Your part is the spindle of a drone's propeller motor. Heights are from the lower bearing's underside.

Two 4 x 9 x 4 bearings sit at 0 to 4 and 12.5 to 16.5. An aluminium bell with a 4.00 mm bore takes the shaft from 16.53 to 21.5; a spring stands on the bell's top face, so nothing may rise above it. Below, a circuit board lies at -4.2. A 0.6 mm DIN 6799 clip, size 3.2, must bear on the lower bearing's inner ring.

The bell is fitted first. Shaft and bell then go down together through bearings already in place, where no tool can support the upper inner ring. The bell must never come loose.

The propeller pulls up with 8.1 N, at up to 9,000 rpm, outdoors and in showers. We need 18,000 a year.

Pressing the shaft through the upper bearing would send the force through its balls, because nothing supports the inner ring. So the journal slides: 3.99 mm in the 4 mm bores. The bell's seat is 4.03 mm, a press fit in its 4.00 mm bore. The larger diameter begins only 0.2 mm above the upper bearing and never enters it.

A sliding fit can creep, and the motor gets wet. I take 420 stainless, which hardens to 50 HRC and resists rust. The blank is turned from bar, grooved, hardened and then ground, with both diameters in one setting so that they run true.

The shaft is 23.5 mm long. It ends flush with the bell, and 2 mm below the bearing, clear of the board. The clip's groove is 3.2 mm in diameter and 0.7 mm wide, just under the lower bearing. Lift of 8.1 N on its 4.5 mm² shoulder is only 1.8 MPa. Both ends have 0.3 mm chamfers.

The model, in FreeCAD:

```python
"""Motor shaft. z = 0 lies 4 mm above the lower bearing's underside, so the brief's heights are z + 4."""

import FreeCAD as App
import Part
from FreeCAD import Vector

PRESS = 0.03
POD_FLOOR = -4
BEARING = (4, 9, 4)
SHAFT_PLAY = 0.01  # on diameter: the shaft slides through both bearings, and bell and clip keep it
BASE_TOP = 12.5
LOWER_BEARING = POD_FLOOR
BELL_TOP = 17.5
SHAFT_END = -6
CLIP_GROOVE = 3.2
CHAMFER = 0.3


def section(r0, z0, r1, z1):
    """A round length of shaft about z, from radius r0 at z0 to r1 at z1."""
    if r0 == r1:
        return Part.makeCylinder(r0, z1 - z0, Vector(0, 0, z0))
    return Part.makeCone(r0, r1, z1 - z0, Vector(0, 0, z0))


CLIP_Z, CLIP_WIDTH = LOWER_BEARING - 0.03, 0.7
SLIDE_R = (BEARING[0] - SHAFT_PLAY) / 2
PRESS_R = (BEARING[0] + PRESS) / 2
SHAFT_OUTSIDE = [(SLIDE_R - CHAMFER, SHAFT_END), (SLIDE_R, SHAFT_END + CHAMFER), (SLIDE_R, BASE_TOP + 0.2),
                 (PRESS_R, BASE_TOP + 0.4), (PRESS_R, BELL_TOP - CHAMFER), (PRESS_R - CHAMFER, BELL_TOP)]

sections = [section(*a, *b) for a, b in zip(SHAFT_OUTSIDE, SHAFT_OUTSIDE[1:])]
shaft = sections[0].multiFuse(sections[1:]).removeSplitter()

groove = section(BEARING[0], CLIP_Z - CLIP_WIDTH, BEARING[0], CLIP_Z).cut(
    section(CLIP_GROOVE / 2, CLIP_Z - CLIP_WIDTH, CLIP_GROOVE / 2, CLIP_Z))

result = shaft.cut(groove)
Part.show(result)
```
